Close the base end of a hydraulic cylinder that works at 250 bar and traps up to 325. All lengths run from the base pin's axis. The pin's eye ends in a flat at 41 mm. The barrel, 120 mm outside, starts at 93 mm with a seat 101 mm across and 8 mm deep. With the cylinder retracted, the piston's face stops at 99 mm. A 65.9 mm cushion sleeve reaches from there to 79 mm, followed by a nut 63.5 mm over its corners and a rod end that reaches 59 mm. The sleeve must throttle the oil as it arrives. Oil comes from a 36 mm round port piece standing on top at 64 mm. Sixty a year, in weldable material.

The cap is turned from S355 bar, since both the barrel and the eye are welded to it. It is 120 mm across and runs from 41 to 97 mm, so the retracted piston stays 2 mm clear.

A 66 mm bore closes round the cushion sleeve with 0.12 mm of play and lets the nut through. Behind it an 80 mm chamber gives the oil room round the nut, and the 12 mm port enters there, past the throttle. The floor is at 55 mm, 4 mm clear of the rod. It is 14 mm thick: as a clamped disc, 325 bar gives 0.75 × 32.5 × 40² / 14² = 199 MPa.

A spigot of 100.9 mm centres the barrel and backs the weld groove. The port piece stands in a milled spot face, 57 mm from the axis.

The model, in CadQuery:

```python
"""Cap. Closes the barrel. The port boss stands on its spot face clear of the seam, and feeds the chamber behind the cushion bore."""

import cadquery as cq

WELD_PLAY = 0.3                     # of a boss or pipe in its seat
RUNNING_PLAY = 0.1
LEAD_IN = 1
BARREL_D = 120
EYE_FLAT = 41
SEAM, SEAM_BEVEL, SEAM_ROOT_D = 93, 6, 103      # a V through the whole wall, backed by the cap's spigot
CAP_SPIGOT = 4
CAP_SEAT_D = 101
CAP_FLOOR, CHAMBER_D, CHAMBER_L = 55, 80, 17    # the room round the piston nut, which the port enters
CUSHION_D = 66
PORT_D = 36
CAP_PORT_AT = 64
PORT_SEAT = 57
OILWAY_D = 12
CAP_FACE = SEAM + CAP_SPIGOT


def half_section(points):
    """A turned piece's section from (diameter, z) points."""
    return cq.Workplane("XZ").polyline([(d / 2, z) for d, z in points]).close()


def cap_profile():
    spigot, c = CAP_SEAT_D - RUNNING_PLAY, LEAD_IN
    return [(0, EYE_FLAT), (BARREL_D - 2 * c, EYE_FLAT), (BARREL_D, EYE_FLAT + c), (BARREL_D, SEAM - SEAM_BEVEL), (SEAM_ROOT_D, SEAM), (spigot, SEAM),
            (spigot, CAP_FACE - c), (spigot - 2 * c, CAP_FACE), (CUSHION_D + 2 * c, CAP_FACE), (CUSHION_D, CAP_FACE - c),
            (CUSHION_D, CAP_FLOOR + CHAMBER_L), (CHAMBER_D, CAP_FLOOR + CHAMBER_L), (CHAMBER_D, CAP_FLOOR), (0, CAP_FLOOR)]


cap = half_section(cap_profile()).revolve(360, (0, 0), (0, 1))

port = cq.Workplane("YZ", origin=(PORT_SEAT, 0, CAP_PORT_AT))
spot_face = port.circle((PORT_D + WELD_PLAY) / 2).extrude(BARREL_D / 4)
oilway = port.circle(OILWAY_D / 2).extrude(BARREL_D / 4 - PORT_SEAT)

result = cap.cut(spot_face).cut(oilway)
```
